- Job: closes the front of a box-shaped floor pedestal for a small robot arm, and helps to carry the top plate.
- Datum: the floor, at the pedestal's centre.
- Top plate: 550 wide, 455 deep and 10 thick, its underside 572 mm up.
- Floor frame: same outline, its upper face 5 mm up.
- Two side sheets stand with their outer faces 550 mm apart. They are cut to length to suit this part, whose front face lies 227.5 mm ahead of the centre.
- Load: arm, work and top plate weigh 70 kg, and the arm tips the top with up to 260 N m. Three other sides share this.
- People carry the pedestal and brush past its corners.
- Dry workshop with oil mist.
- 200 a year.

The top and floor leave a height of 572 − 5 = 567 mm, and the part runs the full 550 mm across, so that the side sheets butt against its back.

The tipping moment puts 260 / 0.455 = 570 N on this side, and a quarter of the weight adds 170 N. Over 550 × 3 mm that is 0.45 MPa, while a 3 mm panel of this size, held at its edges, buckles at about 22 MPa. Strength would allow thinner sheet. I keep 3 mm because it has to be fillet welded to a 10 mm plate, and thinner sheet burns through more easily there.

It is a plain rectangle, laser cut from S235, with no bends and no tooling. The two upright outer edges are broken by 0.5 mm, since hands meet them. The other edges disappear in the welds and stay square. Paint follows after welding.

CAD program (FreeCAD, mm):

```python
"""Pedestal wall, drawn flat. The origin is the centre of its front face, 227.5 ahead of the pedestal's centre and 288.5 above the floor; Z points into the pedestal and Y down."""

import FreeCAD as App
import Part
from FreeCAD import Vector

EDGE_BREAK = 0.5  # on edges that a hand meets
STAND_W = 550
STAND_H = 582
STAND_TOP = 10
STAND_FLOOR = 5
STAND_WALL = 3
WALL_H = STAND_H - STAND_TOP - STAND_FLOOR


def break_open_edges(wall):
    """Chamfers a wall's two upright outer edges; its other edges lie in the welds."""
    edges = [
        e
        for e in wall.Edges
        if abs(e.CenterOfMass.z) < 1e-4 and abs(abs(e.CenterOfMass.x) - STAND_W / 2) < 1e-4
    ]
    return wall.makeChamfer(EDGE_BREAK, edges)


wall = Part.makeBox(STAND_W, WALL_H, STAND_WALL, Vector(-STAND_W / 2, -WALL_H / 2, 0))
wall = break_open_edges(wall)

result = wall
Part.show(result)
```
